- Connects a hydraulic motor's shaft to a 540 mm field wheel. Forty are needed each year.
- Measure outward from the large end of the shaft's taper: 31.75 mm across at 0, taper 1:8 on the diameter, ending at 41 mm. An M20 × 1.5 thread follows.
- The key is 8 mm wide, from 5 to 37 mm; its top lies 18.5 mm from the axis.
- A hardened washer, 21 × 50 × 6 mm, and a nut pull the hub on.
- The wheel's 4 mm disc has its inner face at 36 mm, a 60 mm pilot hole and four holes for M12 bolts on a 100 mm circle. Bolts enter from outside.
- The motor's nose, 72 mm across, ends at −3 mm.
- Torque peaks at 400 N·m both ways; the wheel carries up to 3.8 kN over bumps.
- Mud, rain and fertiliser.

All the functional faces are round and concentric, so the hub is turned from a slug of C45; the keyway is broached and four threads are tapped.

The taper bore runs through the full 42 mm. The shaft's taper stops at 41, so the nut always draws the hub tight and the washer never bottoms on the shaft. The keyway reaches 18.8 mm from the axis and leaves 0.3 mm over the key. If the taper gripped nothing, the key would press with 400 / 0.0165 = 24 kN on about 126 mm², or 190 MPa, which C45 stands.

A 126 mm flange puts metal outside the bolt circle. It is 14 mm thick, which gives the M12 bolts more than one diameter of thread. A 59.9 mm spigot, 6 mm long, centres the disc, so the bolts only clamp. Behind the flange the hub narrows to 56 mm.

Bare C45 would rust in mud and fertiliser, so the hub is painted, except in the bore, the keyway and the threads, and where the disc and the washer sit.

The part in FreeCAD (millimetres):

```python
"""Hub."""

import math
import FreeCAD as App
import Part
from FreeCAD import Vector

TAPER_D = 31.75
TAPER = 1 / 8
HUB_LENGTH, HUB_FACE, HUB_FLANGE = 42, 36, 14
HUB_PROFILE = [(27, 0), (28, 1), (28, 22), (62, 22), (63, 23), (63, 35), (62, HUB_FACE), (29.95, HUB_FACE), (29.95, 41), (29, HUB_LENGTH)]
HUB_BORE = [(TAPER_D / 2, 0), ((TAPER_D - HUB_LENGTH * TAPER) / 2, HUB_LENGTH)]
KEY_WIDTH = 8
KEYWAY_TOP = 18.8
WHEEL_BOLT_CIRCLE = 100


def circle(d, count, start=0):
    turns = [math.radians(start + 360 * k / count) for k in range(count)]
    return [(d / 2 * math.cos(a), d / 2 * math.sin(a)) for a in turns]


def turned(profile, bore):
    """Revolves a profile of (radius, z) about z; bore is a profile too."""
    points = [Vector(r, 0, z) for r, z in profile + bore[::-1]]
    face = Part.Face(Part.makePolygon(points + points[:1]))
    return face.revolve(Vector(0, 0, 0), Vector(0, 0, 1), 360)


hub = turned(HUB_PROFILE, HUB_BORE)
keyway = Part.makeBox(KEYWAY_TOP, KEY_WIDTH, HUB_LENGTH, Vector(0, -KEY_WIDTH / 2, 0))
bores = [Part.makeCylinder(12 / 2, HUB_FLANGE, Vector(x, y, HUB_FACE - HUB_FLANGE)) for x, y in circle(WHEEL_BOLT_CIRCLE, 4, 45)]
hub = hub.cut([keyway] + bores)

result = hub.removeSplitter()
Part.show(result)
```
